Closes a phone stand's base from below and houses its cells. Heights are from the desk, radii from the central axis, front is −y.

- Housing above: seam at z = 4.5, inside 87.8 mm; four 4.6 mm bosses end at z = 9.6, radius 37.5, at 25, 145, 215 and 335 degrees, for 2.2 mm screws.
- Three AA cells in a triangle, axes at radius 22.6, z = 10, changed by hand from below.
- Stamped contacts rest at z = 14.5. Their 6 mm legs hang behind the cells, backs 27.35 mm (plus) and 29.1 mm (minus) from the middle of each side. Six 1.7 mm holes lie 2.6 mm further out.
- A reversed cell must not touch a plus contact.
- 1/4-20 insert, 8 mm body, on the axis. The loaded stand hangs from it: 0.55 N m.
- Twist cover, 85.4 mm, with hooks at radius 35.4: 0, 120 and 246 degrees. It opens by a turn of 10 degrees. An M2 screw locks it at radius 34, 108 degrees; a nub clicks in at radius 40.5, 55 degrees.
- Board's lower edge: z = 31, y = −29.2.
- 100,000 a year.

So many seats in one piece call for moulded ABS. Everything round the cells opens downward or upward, so the mould needs no slides.

The floor is 2.6 mm thick and the pockets' walls are 1.2 to 1.5 mm. Each plus wall stands about 0.6 mm in front of its contact at the cell's axis: a 1 mm pip reaches through, and a reversed cell's flat end stops short. A well at each corner lets a fingertip behind the cells.

The contacts drop over six 1.6 mm pins, which are melted down to 2.8 mm heads, so they need no screws. A 15 mm boss surrounds the insert, whose hole is open from above, so a headed insert can bear against the tripod screw's pull.

A spigot 87 mm across leads the housing on, with about 0.3 mm to spare all round, and four cupped pillars centre it by its bosses, to about 0.15 mm. A post up to z = 31 keeps the board from dropping.

CAD program (FreeCAD, mm):

```python
"""Chassis. staked: with the contacts' pins melted down to heads; else as it leaves the mould."""

import FreeCAD as App
import Part
from FreeCAD import Vector
from math import cos, degrees, pi, radians, sin, tan

DRAFT, FINE = 1.0, 0.6  # degrees on walls; on ribs, bosses and guides
RIB = 1.2
SHELL = 2.6
SMALL_CLEAR = 2.5
SMALL_BOSS = 4.6
SMALL_HEAD_ROOM = 4.8
BELL_ROWS = [(4.5, 46.5, 46.5), (8, 46.1, 46.1), (14, 44.4, 45.3), (22, 41.1, 44.2), (32, 36.4, 43.1), (44, 31.5, 42.1), (55, 28.3, 41.4), (65, 26.3, 40.9), (74.7, 24.8, 40.5)]
SEAM_Z, BASE_R = BELL_ROWS[0][:2]
BOSS_R = 37.5
BOSS_ANGLES = (25, 145, 215, 335)
BOSS_Z = 9.6
BOARD_T = 1.2
BOARD_Y = -28.6
BOARD_Z = 31
WIRE_D = 1.1
BAND_R, BAND_Z, BAND_FOOT_R, BOTTOM_Z, SHOULDER_R = 46.1, 4, 44.2, 0.8, 45.6
NOTCH_W, NOTCH_Z = 6.5, 2  # lets a nail at the cell cover's edge
FLOOR_Z, SPIGOT_R, SPIGOT_IN, SPIGOT_Z = 2.5, 43.5, 42.2, 7
FLOOR_TOP = FLOOR_Z + SHELL
PILLAR_D, PILLAR_FLOOR, PILLAR_CUP = 7.8, 1.6, 1.2
NUT_Z = 0.4
NUT_L = 8
NUT_BOSS_D = 15
NUT_HOLE = 8
LOCK_R, LOCK_ANGLE, INSERT_D, INSERT_L = 34, 108, 3, 4  # M2 cover screw; the insert's hole is d + 1
CELL_L = 50.3
CELL_R = 22.6
CELL_PLUS = 26.95
CORNER_ANGLES = (60, 180, 300)
PLUS, MINUS = -1, 1  # the two sides of a corner
BAY_W, BAY_TOP, BAY_WALL = 14.8, 17.4, 1.5
BAY_END = {PLUS: 26.5, MINUS: 25.1}  # the plus wall lets a pip of 1 mm reach its contact, and keeps a reversed cell off it; the minus wall stops a cell before its spring is solid
SCOOP_FROM, SCOOP_TO, SCOOP_OUT, SCOOP_TOP = 6.7, 21.5, 19, 15  # a well at each corner lets a fingertip behind the cells
CLIP_Y, CLIP_L, CLIP_H = -4, 4, 3.5  # fork on the first pocket, which grips the cell leads
CONTACT_Z = 14.5
CONTACT_T = 0.4
CONTACT_BACK = {PLUS: CELL_PLUS + CONTACT_T, MINUS: 29.1}
CELL_SPRING = dict(wire=0.5, outer=4.8, active_coils=4, free_length=8.3, fitted_length=round(CONTACT_BACK[MINUS] - CONTACT_T - CELL_L + CELL_PLUS, 2))  # 3.7 N on the shortest cell, 6.3 N on the longest
NICHE_W, KNEE_ROOM = 6.5, 0.5
STAKE_X = 2.6
STAKE_D = 1.6
STAKE_HEAD_D = 2.8
STAKE_HEAD_H = 0.7
STAKE_POST_D = 3.4
COVER_R = 42.7
COVER_PLAY = 0.3
HOOK_R = 35.4
HOOK_T = 1.5
HOOK_W = 5
HOOK_TOE = 2
HOOK_TURN = 10
HOOK_ANGLES = (0, 120, 246)  # uneven, so that the cover goes on one way only
NUB_R, NUB_ANGLE, NUB_D, NUB_H = 40.5, 55, 2.4, 0.6  # between two hooks, where the cover bends; it clicks into the floor


def lean(height, angle=FINE):
    return height * tan(radians(angle))


def polar(r, angle):
    return r * cos(radians(angle)), r * sin(radians(angle))


def shift(x, y=0):
    return App.Placement(Vector(x, y, 0), App.Rotation())


def turn(angle):
    return App.Placement(Vector(0, 0, 0), App.Rotation(Vector(0, 0, 1), angle))


def placed(shape, places):
    """A copy of the shape at each place."""
    return [shape.transformed(place.toMatrix()) for place in places]


def line(start, end):
    return Part.LineSegment(start, end).toShape()


def arc(start, middle, end):
    return Part.Arc(start, middle, end).toShape()


def facet(*points):
    return Part.Face(Part.makePolygon([*points, points[0]]))


def peg(d, root, tip, draft=FINE):
    """A round boss or cored hole, d across at the height root, that narrows toward tip."""
    height = abs(tip - root)
    base, way = Vector(0, 0, root), Vector(0, 0, 1 if tip > root else -1)
    if draft:
        return Part.makeCone(d / 2, d / 2 - lean(height, draft), height, base, way)
    return Part.makeCylinder(d / 2, height, base, way)


def bore(d, mouth, floor, draft=0):
    return peg(d, mouth, floor, draft)


def lead_in(d, mouth, way, size=0.3):
    """A chamfer at the mouth of a hole that runs up (1) or down (-1) from there."""
    return bore(d + 2 * size, mouth, mouth + way * (size + 0.1), 45)


def block(x0, x1, y0, y1, root, tip, draft=FINE):
    """A rib or pocket with these sizes at the height root, that narrows toward tip."""
    rings = []
    for z, inset in ((root, 0), (tip, lean(abs(tip - root), draft))):
        a, b, c, d = x0 + inset, x1 - inset, y0 + inset, y1 - inset
        rings.append([Vector(a, c, z), Vector(b, c, z), Vector(b, d, z), Vector(a, d, z)])
    low, high = rings
    sides = [facet(low[i - 1], low[i], high[i], high[i - 1]) for i in range(4)]
    return Part.Solid(Part.Shell([facet(*low), facet(*high), *sides]))


def corner(s, out, side=1):
    """A point s along a cell and out from the centre, in the frame of the corner where two cells meet (x along its middle)."""
    return s * cos(pi / 6) + out / 2, side * (out * cos(pi / 6) - s / 2)


def chevron(start, end, out):
    return [(start / cos(pi / 6), 0), corner(start, out, -1), corner(end, out, -1), (end / cos(pi / 6), 0), corner(end, out), corner(start, out)]


def contact_seat(side):
    """In a corner's frame, at z = 0: below the face on which a contact's leg lies, with x along the cell and away from it."""
    return shift(*corner(CONTACT_BACK[side], CELL_R, side)) * turn(-30 * side)


def contact_seats(side):
    return [turn(a) * contact_seat(side) for a in CORNER_ANGLES]


def trough(wall):
    """One cell's pocket, grown by wall; its plus end is at +y, where the wall is thinner to clear the housing."""
    r, top = BAY_W / 2 + wall, BAY_TOP + wall
    mouth = r + lean(top - r - FLOOR_Z, DRAFT)
    points = [Vector(x, -CELL_L, z) for x, z in ((-r, top - r), (-mouth, FLOOR_Z), (mouth, FLOOR_Z), (r, top - r))]
    crown = arc(points[3], Vector(0, -CELL_L, top), points[0])
    profile = Part.Face(Part.Wire([*Part.makePolygon(points).Edges, crown]))
    pocket = profile.extrude(Vector(0, 2 * CELL_L, 0))
    return pocket.common(block(-BAY_W, BAY_W, -BAY_END[MINUS] - wall, BAY_END[PLUS] + min(wall, RIB), FLOOR_Z, top + 1, DRAFT))


def scoop(wall):
    """The finger well at a corner, grown by wall."""
    start, end, top = SCOOP_FROM - wall, SCOOP_TO + 2 * wall, SCOOP_TOP + wall
    inset = lean(top - FLOOR_Z, DRAFT)
    low = [Vector(x, y, FLOOR_Z) for x, y in chevron(start, end, SCOOP_OUT)]
    high = [Vector(x, y, top) for x, y in chevron(start + inset, end - inset, SCOOP_OUT - inset)]
    # the corner that points into the well is sharp at the floor and widens upward as a cone
    apex = low[3]
    right, left = [Vector(*corner(end - inset, end * tan(pi / 6), side), top) for side in (-1, 1)]
    cone = line(apex, left).revolve(apex, Vector(0, 0, 1), 60)
    rim = Part.makePolygon([left, high[4], high[5], high[0], high[1], high[2], right])
    lid = Part.Face(Part.Wire([*rim.Edges, arc(right, Vector(apex.x - inset, 0, top), left)]))
    sides = [facet(low[i - 1], low[i], high[i], high[i - 1]) for i in (0, 1, 2, 5)]
    sides += [facet(low[2], apex, right, high[2]), facet(apex, low[4], high[4], left), cone]
    return Part.Solid(Part.Shell([facet(*low), lid, *sides]))


def niche(wall=0):
    """The slot in a pocket's end in which a contact's leg lies, grown by wall."""
    top = CONTACT_Z if wall else CONTACT_Z - KNEE_ROOM
    grown = wall + lean(top - FLOOR_Z)
    return block(-NICHE_W, grown, -NICHE_W / 2 - wall, NICHE_W / 2 + wall, FLOOR_Z, top)


def hatch(reach):
    """The opening above a niche, through which a contact goes in with its spring."""
    return block(-reach, KNEE_ROOM + 0.1, -NICHE_W / 2 - 0.1, NICHE_W / 2 + 0.1, BAY_TOP + BAY_WALL + 0.1, CONTACT_Z - KNEE_ROOM)


def cell_bay(wall=0):
    """Pockets, wells and niches: all that opens downward, grown by wall."""
    cells = [turn(a) * shift(CELL_R) for a in (0, 120, 240)]
    corners = [turn(a) for a in CORNER_ANGLES]
    return placed(trough(wall), cells) + placed(scoop(wall), corners) + placed(niche(wall), seats)


def hook_slot():
    """A bayonet slot: narrow where the hook rests, wide where it enters."""
    spread = degrees((HOOK_W / 2 + 0.3) / HOOK_R)
    slot = []
    for width, start, end in ((HOOK_T, -spread, HOOK_TURN), (HOOK_T + HOOK_TOE, HOOK_TURN - spread, HOOK_TURN + spread)):
        near, far = [[Vector(*polar(r, a), FLOOR_Z) for a in (start, (start + end) / 2, end)] for r in (HOOK_R - 0.3, HOOK_R + width + 0.4)]
        edges = [arc(*near), line(near[2], far[2]), arc(*reversed(far)), line(far[0], near[0])]
        slot.append(Part.Face(Part.Wire(edges)).extrude(Vector(0, 0, SHELL)))
    return slot[0].fuse(slot[1]).removeSplitter()


staked = True

recess = COVER_R + COVER_PLAY
seats = contact_seats(PLUS) + contact_seats(MINUS)
stakes = [seat * shift(STAKE_X) for seat in seats]
bosses = [shift(*polar(BOSS_R, a)) for a in BOSS_ANGLES]
lock = [shift(*polar(LOCK_R, LOCK_ANGLE))]

points = [(BAND_R, BAND_Z), (SHOULDER_R, BAND_Z), (SHOULDER_R, SEAM_Z), (SPIGOT_R + 0.1, SEAM_Z), (SPIGOT_R - 0.1, SPIGOT_Z - 0.5), (SPIGOT_R - 0.5, SPIGOT_Z), (SPIGOT_IN + 0.1, SPIGOT_Z), (SPIGOT_IN, FLOOR_TOP), (0, FLOOR_TOP), (0, FLOOR_Z), (recess, FLOOR_Z), (recess + 0.1, BOTTOM_Z), (BAND_FOOT_R, BOTTOM_Z)]
points = [Vector(x, 0, z) for x, z in points]
band = Part.BSplineCurve()
band.interpolate(Points=[points[-1], points[0]], InitialTangent=Vector(1, 0, 0), FinalTangent=Vector(0.1, 0, 1))
profile = Part.Face(Part.Wire([*Part.makePolygon(points).Edges, band.toShape()]))
chassis = profile.revolve(Vector(0, 0, 0), Vector(0, 0, 1), 360)

added = cell_bay(BAY_WALL)
added += placed(peg(STAKE_POST_D + 0.3, SEAM_Z, CONTACT_Z), stakes)
added += placed(peg(PILLAR_D, SEAM_Z, BOSS_Z + PILLAR_CUP, DRAFT), bosses)
added.append(peg(NUT_BOSS_D, FLOOR_Z, NUT_Z + NUT_L, DRAFT))
added.append(peg(NUT_BOSS_D, FLOOR_Z, NUT_Z, DRAFT))
added += placed(peg(2 * INSERT_D, SEAM_Z, FLOOR_Z + INSERT_L + 2.5, DRAFT), lock)
middle = BOARD_Y - BOARD_T / 2
added.append(block(-1, 1, middle - 3, middle + 3, SEAM_Z, BOARD_Z))  # post that keeps the board in its grooves
for x in (CELL_R - WIRE_D - RIB, CELL_R + WIRE_D):
    added.append(block(x, x + RIB, CLIP_Y - CLIP_L / 2, CLIP_Y + CLIP_L / 2, BAY_TOP, BAY_TOP + BAY_WALL + CLIP_H))
chassis = chassis.multiFuse(added).removeSplitter()

removed = cell_bay()
for side, reach in ((PLUS, 3), (MINUS, CELL_SPRING["free_length"] + 1)):
    removed += placed(hatch(reach), contact_seats(side))
removed += placed(hook_slot(), [turn(a) for a in HOOK_ANGLES])
for angle, more in ((0, 0.1), (HOOK_TURN, 1.8)):  # dimples for the cover's nub, shut and open
    removed += placed(bore(NUB_D + more, FLOOR_Z, FLOOR_Z + NUB_H + 0.1, 45), [shift(*polar(NUB_R, NUB_ANGLE + angle))])
removed.append(block(-NOTCH_W / 2, NOTCH_W / 2, -BASE_R - 1, -COVER_R + 1, 0, NOTCH_Z, 15))
removed += placed(bore(SMALL_HEAD_ROOM + 0.2, FLOOR_Z, BOSS_Z - PILLAR_FLOOR, DRAFT), bosses)
removed += placed(bore(SMALL_CLEAR, FLOOR_Z, BOSS_Z), bosses)
removed += placed(bore(SMALL_BOSS + 0.5, BOSS_Z + PILLAR_CUP, BOSS_Z, 5), bosses)
removed.append(bore(NUT_HOLE, NUT_Z, NUT_Z + NUT_L))
removed.append(lead_in(NUT_HOLE, NUT_Z + NUT_L, -1))
removed += placed(bore(INSERT_D, FLOOR_Z, FLOOR_Z + INSERT_L + 1, FINE), lock)
chassis = chassis.cut(removed).removeSplitter()

top = CONTACT_Z + CONTACT_T
pins = placed(peg(STAKE_D, CONTACT_Z, top if staked else top + STAKE_HEAD_H * (STAKE_HEAD_D / STAKE_D) ** 2, 0), stakes)
if staked:
    pins += placed(peg(STAKE_HEAD_D, top, top + STAKE_HEAD_H, 0), stakes)

result = chassis.multiFuse(pins).removeSplitter()
Part.show(result)
```
